- Lifts the master guide rail of a machine's long axis off a ground steel bed, and sets that rail's line.
- Datum: the bed's top, and the rail's centre line.
- Rail: 640 long, 20 wide, M5 screws at 60 mm pitch from 20 mm inside each end. The M5 x 20 screws reach 11 mm below it.
- Guide blocks: 44 wide and 77.5 long, two on this rail. Their undersides run 4.6 mm above the rail's seat, their tops 30 mm above it.
- The moving saddle lies on the blocks, 52 mm above the bed.
- Load: about 260 N of weight shared with a second rail, and up to 1,074 N sideways when the cross axis brakes.
- It must return to the same line if it is taken off. The bed can be drilled to suit.
- 150 a year.

52 less 30 leaves a bar 22 high. It is milled from 6061 plate, 34 wide and as long as the rail.

A shoulder 7 wide and 3 high runs along one side, and the rail is pushed against it before its screws are tightened. It stays 1.6 mm below the passing blocks. If 1,074 N bears over only the two blocks' length, the shoulder sees 1,074 / (3 x 155) = 2.3 MPa.

Four M6 screws hold the bar to the bed. They stand on the centre line, midway between rail screws, with their heads sunk 6.5 mm so that the rail covers them. The M5 threads are 13 deep.

For its line, the bar drops over two 6 mm dowels in the bed, 420 apart. One enters a round hole, the other a slot 3 mm longer than the dowel. The slot fixes the angle and lets the distance vary, so no reaming is needed at assembly.

The model, in OpenSCAD:

```openscad
// Riser. Dowelled to the bed; it carries the master rail against a shoulder.

$fn = 96;

AXIS_H = 22;
NUT_H = 20;
FLOOR_H = 10;
X_RAIL_LENGTH = 640;
X_RAIL_W = 20;
X_RAIL_PITCH = 60;
X_RAIL_M = 5;
X_RAIL_TOP = 30;
RISER_W = 34;
RISER_BOLTS = [-270, -90, 90, 270];
RISER_DOWELS = [-210, 210];
DOWEL = 6;
SLOT_DEPTH = 8;
SLOT_RUN = 3;
SLOT_PLAY = 0.02;  // the slot is so much longer and wider than its dowel
PITCH = 0.8;       // M5
PASS = 6.6;        // M6
SINK = [11, 6.5];  // M6 counterbore: diameter, depth
SHOULDER_H = 3;

RISER_H = NUT_H + AXIS_H + FLOOR_H - X_RAIL_TOP;
eps = 0.01;

function row(count, pitch) = [for (k = [0 : count - 1]) (k - (count - 1) / 2) * pitch];

rail_holes = row(floor((X_RAIL_LENGTH - 20) / X_RAIL_PITCH) + 1, X_RAIL_PITCH);

// Blind tapped hole, drilled three pitches deeper than the thread.
module tapped(depth, m) {
    translate([0, 0, -depth])
        cylinder(d = m, h = depth + eps);
    translate([0, 0, -depth - 3 * PITCH])
        cylinder(d = m - PITCH, h = depth + 3 * PITCH);
}

// Clearance hole, counterbored for a cap screw at the top.
module sunk() {
    translate([0, 0, -RISER_H - eps])
        cylinder(d = PASS, h = RISER_H + 2 * eps);
    translate([0, 0, -SINK[1]])
        cylinder(d = SINK[0], h = SINK[1] + eps);
}

// For two dowels that enter from below: a reamed hole, and a slot in line with it,
// which sets the angle and leaves their distance free.
module dowelled() {
    translate([RISER_DOWELS[0], 0, -RISER_H - eps])
        cylinder(d = DOWEL, h = RISER_H + 2 * eps);
    translate([RISER_DOWELS[1], 0, -RISER_H - eps])
        linear_extrude(SLOT_DEPTH + eps)
            hull()
                for (x = [-SLOT_RUN / 2, SLOT_RUN / 2])
                    translate([x, 0])
                        circle(d = DOWEL + SLOT_PLAY);
}

// z = 0 is the rail's seat.
module bar() {
    translate([-X_RAIL_LENGTH / 2, 0, 0])
        rotate([90, 0, 90])
            linear_extrude(X_RAIL_LENGTH)
                polygon([
                    [-RISER_W / 2, -RISER_H],
                    [RISER_W / 2, -RISER_H],
                    [RISER_W / 2, SHOULDER_H],
                    [X_RAIL_W / 2, SHOULDER_H],
                    [X_RAIL_W / 2, 0],
                    [-RISER_W / 2, 0]
                ]);
}

difference() {
    bar();
    for (x = rail_holes)
        translate([x, 0, 0])
            tapped(13, X_RAIL_M);
    for (x = RISER_BOLTS)
        translate([x, 0, 0])
            sunk();
    dowelled();
}
```
